Front shell of a dancing toy's right leg; 200,000 a year. Datum: hip axis at the joint with the back shell; (outward, up), depths forward, mm.

Hip: turns 61° on a hollow post, 7.4 across at its tip, 16.5 deep, tapering 0.6° a side. Round it stands a torso barrel, 26.4 outside and 23.3 inside, with a slot 3.3 deep for the leg, which must stay covered. The torso leaves 13.1 depth for the thigh.

Drive: acetal rack, module 1, pitch line 7.5 inward, depth 8.5 to 16.9; its first tooth starts at 5.5 and must enter only the right gap. The rack goes on from the front, at the top of its stroke, with the leg swung in against the slot's end. Up to 38 N.

Heel: roller of 10 radius at (7.5, −49), 18 deep, hub to 12.4; its 2 mm axle ends at 16.

Screws from behind, 2.2 mm thread-forming, 5 deep into this shell: (−0.5, −19.2), (13.2, −13.2), (12.1, −30.8). Toe cap's peg: 2.6 across at (16.5, −43). A trim band, 3 wide, goes round the knee at (8.6, −22).

The leg is a visible shell and a gear at once. I mould both in ABS with 1.3 mm walls.

A 7.5 mm pitch radius at module 1 gives 15 teeth, set round the hip's bore. With 7.7 mm of face in mesh, 38 / (7.7 × 0.29) = 17 MPa at the root. The two gaps above the right one are filled at the back, so the long rack tooth cannot enter them. The gap below is open, but a tooth is 360 / 15 = 24°, and the leg would have to turn that far past the slot's end to bring this gap to the tooth. The bore follows the post's taper with 0.2 mm play.

A tongue 3 mm deep passes through the barrel's slot, and a disc 22.4 mm across inside the barrel covers the slot. The thigh is 12.5 mm deep and hollowed round the barrel.

At the heel an arch clears the roller, and a boss with a 2.1 mm hole carries the axle. The sole is cut away as deep as the roller, and the face left in front of it is rounded about the roller's axis at 8.3 mm, so the roller alone touches the floor as the leg swings. The knee has a waist for the band.

The model, in build123d:

```python
"""Right leg front, placed as it stands in the toy: x = 0 is the toy's middle, z = 0 the floor, y = 0 the joint with the back shell.
The hip's axis lies at x = -23.5, z = 59; outward is -x and forward -y. It is drawn as the left leg and mirrored at the end."""

import math
from functools import cache
from build123d import *

FRONT, BACK = -1, 1
CUT = Mode.SUBTRACT
THIN = 1.3
SEAM_W = 0.8
CREASE_DEEP = 0.3
PILOT = 1.7
CLEAR = 2.5
WELL = 4.8
BOSS, SLEEVE, FLOOR, SOCKET = 4.4, 7.4, 1.5, 0.8
HIP, HIP_R, LEG_ANGLE = (23.5, 59), 13.5, 25
ROOT = 3
HIP_HUB = 9
HIP_DISC, TONGUE = 11.2, (6, 7, 13.4)  # the leg's root: a disc, and a tongue's half widths and length
THIGH, THIGH_D = [(-14, 9.3, 1), (12.9, 9.8, 1), (11.3, 21.6, 1.5), (-14.7, 21.6, 1.5)], 12.5
THIGH_CREST = [(-11, 10, 1), (10, 10.5, 1), (9, 20.8, 1), (-11.5, 20.8, 1)]
KNEE = (-1.5, 23.6)
KNEE_W = 18.6
KNEE_D = 9.8
SHIN, SHIN_D = [(21, 29.5, 2), (44.3, 40.2, 2), (51, 34, 12), (56.3, 25.9, 0.8), (44, 14.6, 3), (42.6, 8, 4),
                (36.6, 0.7, 0.8), (21.7, 0.7, 9.3)], 20
SHIN_CREST = [(24.5, 28.3, 2), (40, 35.4, 2), (44.5, 30.5, 9), (50.3, 22.2, 0.8), (43, 15.2, 3), (41.6, 8.5, 4),
              (36, 1.9, 0.8), (23, 1.9, 8)]
CALF = [(41.6, 39.5), (42.4, 34.5), (44, 30), (46.5, 26), (49.5, 23)]
ANKLE = (40, 16)
HEEL, HEEL_R, HEEL_W = (31, 10), 10, 18  # this wide, the toy stands on a slope of 10 degrees
HEEL_HUB = 12.4
MODULE, SHIFT, BACKLASH, SHAFT = 0.5, 0.35, 0.06, 2
PINION = 10
RUNNING = 0.1
CASE_FRONT = -14
HIP_MODULE, HIP_TEETH = 1, 15
HIP_PITCH_R = HIP_MODULE * HIP_TEETH / 2
YOKE_Y = CASE_FRONT - 0.3
YOKE_T = 2.4
SLIDER_Y = YOKE_Y - YOKE_T - 0.2
HIP_FRONT = SLIDER_Y + 0.7
RACK_BACK = -8.5


def tan(degrees):
    return math.tan(math.radians(degrees))


def turned(x, z, angle):
    """A point swung outward about the origin, as a limb swings."""
    c, s = math.cos(math.radians(angle)), math.sin(math.radians(angle))
    return x * c - z * s, x * s + z * c


def sector(centre, r0, r1, start, end):
    """The corners of a piece of ring, between two angles that count outward from plumb."""
    half = (end - start) / 4
    spots = [(r0, start, 0.3), (r1, start, 0.3), *((r1 / math.cos(math.radians(half)), start + k * half, r1 / 2) for k in (1, 3)), (r1, end, 0.3), (r0, end, 0.3)]
    return [(centre[0] + turned(0, -r, angle)[0], centre[1] + turned(0, -r, angle)[1], radius) for r, angle, radius in spots]


def across(y):
    """The upright plane at depth y, drawn on in x and z."""
    return Plane.XZ.offset(-y)


def level(z):
    return Plane.XY.offset(z)


def outline(corners, inset=0.0):
    """A closed outline through corners (u, v, radius), moved inward by inset."""
    points, arcs = [Vector(c[0], c[1]) for c in corners], []
    hand = math.copysign(1, sum(points[i - 1].cross(p).Z for i, p in enumerate(points)))
    for i, p in enumerate(points):
        a, b = (p - points[i - 1]).normalized(), (points[(i + 1) % len(points)] - p).normalized()
        turn = math.atan2(a.cross(b).Z, a.dot(b)) * hand
        inward = Vector(-(a + b).Y, (a + b).X).normalized() * hand
        p = p + inward * (inset / math.cos(turn / 2))
        r = max(corners[i][2] - math.copysign(1, turn) * inset, 0.3)
        run = r * abs(math.tan(turn / 2))
        arcs.append((p - a * run, p + inward * math.copysign(r / math.cos(turn / 2) - r, turn), p + b * run))
    return Wire([e for i, arc in enumerate(arcs)
                 for e in (Edge.make_three_point_arc(*arc), Edge.make_line(arc[2], arcs[(i + 1) % len(arcs)][0]))])


def slab(corners, start, end, inset=0.0, draft=1.0, on=across):
    """An outline drawn from start to end, narrowing by its draft."""
    first = on(start) * outline(corners, inset)
    if not draft:
        return Solid.extrude(Face(first), on(end).origin - on(start).origin)
    return Solid.make_loft([first, on(end) * outline(corners, inset + abs(end - start) * tan(draft))], ruled=True)


def peg(u, v, root, tip, d, draft=0.6, on=across):
    """A round post or core pin, d across at its tip."""
    way, length = on(tip).origin - on(root).origin, abs(tip - root)
    base = Plane(on(root).from_local_coords((u, v)), z_dir=way)
    if not draft:
        return Solid.make_cylinder(d / 2, length, base)
    return Solid.make_cone(d / 2 + length * tan(draft), d / 2, length, base)


def brick(x0, x1, y0, y1, z0, z1):
    return Solid.make_box(abs(x1 - x0), abs(y1 - y0), abs(z1 - z0), Plane((min(x0, x1), min(y0, y1), min(z0, z1))))


def pillow(base, crest, depth, wall=0.0, on=across):
    """A half shell's body, rounding in from its rim (base) to its flat face (crest). With wall: the room inside."""
    side = math.copysign(1, depth)
    start, end, wires = -side * 0.5 * bool(wall), depth - side * wall, []
    for inward, up in ((0, 0), (0.015, 0.22), (0.06, 0.44), (0.16, 0.64), (0.34, 0.81), (0.62, 0.93), (1, 1)):
        corners = [tuple(u + (v - u) * inward for u, v in zip(a, b)) for a, b in zip(base, crest)]
        wires.append(on(start + (end - start) * up) * outline(corners, wall + abs(depth) * up * tan(1)))
    return Solid.make_loft(wires)


def stroke(points, y0, y1, width=SEAM_W):
    """The thin blade that draws a panel line through points (x, z)."""
    path, left, right = [Vector(p) for p in points], [], []
    for i, p in enumerate(path):
        ways = [(b - a).normalized() for a, b in zip(path[max(i - 1, 0):i + 1], path[max(i, 1):i + 2])]
        along = (ways[0] + ways[-1]).normalized()
        aside = Vector(-along.Y, along.X) * (width / 2 / along.dot(ways[0]))
        left.append(p + aside)
        right.append(p - aside)
    return Solid.extrude(Face(across(y0) * Wire.make_polygon(left + right[::-1])), (0, y1 - y0, 0))


def sleeves(spots, outside, seat=0):
    """The back half's screw tubes; each ends in a socket for the front half's boss."""
    return [peg(x, z, outside, seat - SOCKET, SLEEVE) for x, z in spots]


def wells(spots, outside, seat=0, wall=0.0):
    """The wells that the screws go down."""
    return [peg(x, z, outside, seat + FLOOR - wall / 2, WELL + wall) for x, z in spots]


def screw_seats(spots, seat=0):
    return [peg(x, z, seat + y0, seat + y1, d, draft) for x, z in spots
            for y0, y1, d, draft in ((FLOOR + 1, -0.5, CLEAR, 0), (-SOCKET - 0.1, 0, BOSS + 0.2, 12))]


def bosses(spots, root, tip=0, on=across):
    return [peg(u, v, root, tip, BOSS, on=on) for u, v in spots]


def pilots(spots, mouth, bottom, on=across):
    """Tapered holes that the screws form their threads in."""
    tip = PILOT + 0.05 - 2 * abs(mouth - bottom) * tan(0.6)
    return [peg(u, v, mouth + math.copysign(0.1, mouth - bottom), bottom, tip, on=on) for u, v in spots]


def involute(angle):
    return math.tan(angle) - angle


def tooth_angle(teeth, module, shift, r):
    """Half the angle that a tooth takes up at radius r; pressure angle 20."""
    base = module * teeth / 2 * math.cos(math.radians(20))
    thick = module * (math.pi / 2 + 2 * shift * tan(20) - 2 * BACKLASH)
    return thick / (module * teeth) + involute(math.radians(20)) - involute(math.acos(min(base / r, 1)))


def gear(teeth, module=MODULE, shift=None, phase=None, inset=0.0):
    """An involute gear's face, thinned by inset. A pinion has a tooth on the y axis, a wheel a gap."""
    shift = (SHIFT if teeth == PINION else -SHIFT) if shift is None else shift
    phase = (90 if teeth <= PINION else 90 + 180 / teeth) if phase is None else phase
    pitch = module * teeth / 2
    root, tip = pitch + module * (shift - 1.25) - inset, pitch + module * (shift + (0.8 if teeth <= PINION else 1)) - inset
    start = max(root, pitch * math.cos(math.radians(20)))
    radii = (start, 0.55 * start + 0.45 * tip, tip)

    def spot(k, way, r):
        angle = math.radians(phase + 360 * k / teeth) + way * (tooth_angle(teeth, module, shift, r) - 1.3 * inset / r)
        return Vector(r * math.cos(angle), r * math.sin(angle))

    edges = []
    for k in range(teeth):
        edges += [Edge.make_three_point_arc(*(spot(k, way, r) for r in radii)) for way in (-1, 1)]
        edges.append(Edge.make_line(spot(k, -1, tip), spot(k, 1, tip)))
        gap = [spot(k, 1, root), spot(k + 1, -1, root)]
        if start > root + 0.05:
            gap = [spot(k, 1, start), *gap, spot(k + 1, -1, start)]
        else:
            gap = [spot(k, 1, start), spot(k + 1, -1, start)]
        edges += [Edge.make_line(a, b) for a, b in zip(gap, gap[1:])]
    face = Face(Wire(edges))
    return face if face.normal_at().Z > 0 else -face


HIP_SEAT = SOCKET + HIP_FRONT - 0.3


def on_leg(points, swing=0.0):
    """Places across and along the leg, as x and z."""
    return [(HIP[0] + turned(t, -s, LEG_ANGLE + swing)[0], HIP[1] + turned(t, -s, LEG_ANGLE + swing)[1], *rest) for t, s, *rest in points]


LEG_SCREWS = on_leg([(-8.6, 17.2), (6.4, 17.6), (-2, 33)])
LEG_OUTSIDE = SHIN_D + 1
KNEE_AT = Pos(on_leg([KNEE])[0][0], 0, on_leg([KNEE])[0][1]) * Rot(0, -LEG_ANGLE, 0)


def knee(side, inset, half_length):
    """The waist under the knee band, about its own middle."""
    corners = [(-KNEE_W / 2 - 0.3, -side * 8, 1), (KNEE_W / 2 + 0.3, -side * 8, 1), (KNEE_W / 2 - 0.3, side * KNEE_D, 3.5), (0.3 - KNEE_W / 2, side * KNEE_D, 3.5)]
    return slab(corners, -half_length, half_length, inset, 0, level) & brick(-20, 20, -side * 0.5 * (inset > 0), side * 20, -20, 20)


@cache
def leg_body(side, wall=0.0):
    with BuildPart() as body:
        add(pillow(on_leg(THIGH), on_leg(THIGH_CREST), side * THIGH_D, wall))
        add(peg(*HIP, side * 14, -side, 2 * (HIP_R + 0.7 + wall), 1), mode=CUT)
        add(KNEE_AT * knee(side, wall, 5.5))
        add(pillow(SHIN, SHIN_CREST, side * SHIN_D, wall))
    return body.part


def heel_slot(side):
    x, z, r = *HEEL, HEEL_R + 0.55
    arch = [(x - r, -4, 1), (x + r, -4, 1), (x + r, z + r, r - 0.1), (x - r, z + r, r - 0.1)]
    sole = [(x - r - 3, -5, 1), (x + r + 4, -5, 1), (x + r + 4, z + 2, 1), (x - r - 3, z + 7.5, 1)]
    return [slab(corners, -side, side * (HEEL_W + 0.4), draft=0.6) for corners in (arch, sole)]


def hip_gear():
    """The teeth that the rack turns. The two gaps above the one that faces the rack are filled at the back, so its long first tooth
    cannot enter them, and a leg set a tooth or two too far outward keeps the rack from going on."""
    middle, pitch = (HIP_FRONT + RACK_BACK) / 2, 360 / HIP_TEETH
    ends = [across(y) * Pos(*HIP) * gear(HIP_TEETH, HIP_MODULE, 0, 180 + pitch / 2, inset).outer_wire()
            for y, inset in ((1 - ROOT, (middle + ROOT - 1) * tan(0.6)), (HIP_FRONT + 0.5, (middle - HIP_FRONT - 0.5) * tan(0.6)), (HIP_FRONT, 0.25))]
    filled = sector(HIP, HIP_PITCH_R - 1.8, HIP_PITCH_R + 0.6, -90 - 2.5 * pitch, -90 - pitch / 2)
    return [Solid.make_loft(ends, ruled=True), slab(filled, 1 - ROOT, RACK_BACK + 0.9, draft=0.6)]


def leg_shell(side):
    """Half a leg. The disc at its root shuts the slot in the torso's barrel."""
    hub, (near, far, length) = HIP_HUB if side == BACK else HIP_FRONT, TONGUE
    post = SLEEVE + 2 * (hub - HIP_SEAT + SOCKET) * tan(0.6)
    with BuildPart() as leg:
        add(leg_body(side))
        add(stroke(CALF, side * 8, side * LEG_OUTSIDE).cut(pillow(SHIN, SHIN_CREST, side * SHIN_D, CREASE_DEEP)), mode=CUT)
        add([leg_body(side, THIN), *heel_slot(side)], mode=CUT)
        add(slab(on_leg([(-near, 0, 0.5), (near, 0, 0.5), (far, length, 0.5), (0, 15.1, 10), (-far, length, 0.5)]), 0, side * ROOT, draft=0))
        add(peg(*HIP, 0, side * ROOT, 2 * HIP_DISC))
        add(peg(*HIP, side, hub, SLEEVE + 3) if side == BACK else hip_gear())
        add(peg(*HIP, -side, hub + side * 0.1, post + 0.2), mode=CUT)  # follows the post's taper
        add(peg(*HEEL, side * (SHIN_D - 0.5), side * (HEEL_HUB + 0.2), BOSS))
        add([peg(*HEEL, side * HEEL_HUB, side * (SHIN_D - THIN), SHAFT + RUNNING), peg(*ANKLE, side * (HEEL_W + 0.5), side * LEG_OUTSIDE, 2.7, 0)], mode=CUT)
        inside = leg_body(side, THIN / 2)
        if side == FRONT:
            add([boss & inside for boss in bosses(LEG_SCREWS, -LEG_OUTSIDE)])
            add(pilots(LEG_SCREWS, 0, -8), mode=CUT)
        else:
            add([peg(x, z, LEG_OUTSIDE, 0.1, SLEEVE + d) & inside for (x, z), d in zip(LEG_SCREWS, (-0.4, -0.4, 0.05))] + sleeves(LEG_SCREWS[2:], 0.6))
            add(wells(LEG_SCREWS, LEG_OUTSIDE) + screw_seats(LEG_SCREWS[2:]) + [peg(x, z, 3, -1, CLEAR, 0) for x, z in LEG_SCREWS[:2]], mode=CUT)
    return leg.part


@cache
def make_left_leg_front():
    return leg_shell(FRONT)


piece = make_left_leg_front()

with BuildPart() as twin:
    add(piece)
    mirror(about=Plane.YZ, mode=Mode.REPLACE)

result = twin.part
```
